- At the back of a reception robot, this part holds the charging contacts, main switch, charging socket and infrared receiver.
- Datum: base plate top, robot's middle plane and vertical axis. All heights are above the plate.
- Plate: M4 threads 52 mm either side, 272 mm back.
- Two charging bars with 24 V between them, 64 x 8 mm and 6 mm thick, at 57 and 75 mm; M3 threads 44 mm apart; outer faces 298 mm back.
- Receiver: 10 mm round, in the middle, at 93 mm.
- Switch hole 20 mm, socket thread M12, both in a panel 2.5 mm thick.
- Skirt opening: 90 mm wide, top at 109 mm, corner radius 11 mm.
- The hem's rim stands up to 15 mm high, inner radius 297 mm.
- Docking pushes the bars forward with up to 90 N.
- 120 a year, indoors.

Two bars 10 mm apart, with 24 V between them, need an insulating carrier. At 120 a year a hood with this many seats is printed in PA12, without a tool.

The rear panel is 2.5 mm thick, as switch and socket require. It stands 292 mm back, so the 6 mm bars end at 298 mm. The hood is 88 mm wide and 108 mm high, which leaves 1 mm to the skirt at the sides and top.

A thin panel alone would fold under the docking push, so side walls of 4 mm run 42 mm deep. At the upper bar 90 N makes 90 × 75 = 6.8 N m at the plate. The two walls, 32 mm deep there, see about 5 MPa.

The lowest 15.5 mm is cut away 10 mm deep, panel included, to clear the hem's rim. Two 6 mm feet outside the walls take the screws, where a key reaches them from above. The inner side is open for nuts and wiring.

The part in CadQuery (millimetres):

```python
"""Dock block. Insulates the two dock contacts, and holds the dock's receiver, the main switch and the charging socket; its deep sides take the push of docking.
Here z counts from the floor, and the base plate's top lies at DECK = 74; y points to the robot's back."""

import cadquery as cq

BOND = 0.1
HEM_TOP = 89
SKIRT_LOW = HEM_TOP + 0.5
DOCK_W, DOCK_TOP, DOCK_Y, DOCK_DEPTH, DOCK_T, DOCK_WALL, DOCK_FOOT = 88, 182, 292, 42, 2.5, 4, 6
CASTER_H = 70
M3 = 3.4
M4 = 4.5
BASE_T = 4
DECK = CASTER_H + BASE_T
SONAR_D = 10
CONTACT_Z = (149, 131)
CONTACT_PITCH = 44
DOCK_SWITCH, DOCK_SOCKET, DOCK_EYE, DOCK_LUGS = (-20, 107), (22, 107), (0, 167), [(52, 272), (-52, 272)]

hem = 10
front = DOCK_Y - DOCK_DEPTH
block = (
    cq.Workplane("XY", origin=(0, front, DECK))
    .box(DOCK_W, DOCK_DEPTH, DOCK_TOP - DECK, centered=(True, False, False))
    .edges("|Y and >Z")
    .fillet(10)
)
cavity = (
    cq.Workplane("XY", origin=(0, front, DECK))
    .box(DOCK_W - 2 * DOCK_WALL, DOCK_DEPTH - DOCK_T, DOCK_TOP - DOCK_WALL - DECK, centered=(True, False, False))
    .edges("|Y and >Z")
    .fillet(10 - DOCK_WALL)
)
block = block.cut(cavity)

# clear of the hem
block = block.cut(
    cq.Workplane("XY", origin=(0, DOCK_Y, SKIRT_LOW)).rect(DOCK_W, 2 * hem).extrude(-20)
)

lugs = (
    cq.Workplane("XY", origin=(0, 0, DECK))
    .pushPoints([(x, (front + DOCK_Y - hem) / 2) for x, _ in DOCK_LUGS])
    .rect(18, DOCK_DEPTH - hem)
    .extrude(DOCK_FOOT)
)
lug_holes = (
    cq.Workplane("XY", origin=(0, 0, DECK))
    .pushPoints(DOCK_LUGS)
    .circle(M4 / 2)
    .extrude(DOCK_FOOT)
)
block = block.union(lugs).cut(lug_holes)

panel_holes = (
    cq.Workplane("XZ", origin=(0, DOCK_Y, 0))
    .pushPoints([DOCK_SWITCH])
    .circle(10)
    .pushPoints([DOCK_SOCKET])
    .circle(6.1)
    .pushPoints([DOCK_EYE])
    .circle(SONAR_D / 2 + BOND)
    .pushPoints([(way * CONTACT_PITCH / 2, z) for z in CONTACT_Z for way in (1, -1)])
    .circle(M3 / 2)
    .extrude(DOCK_T)
)

result = block.cut(panel_holes)
```
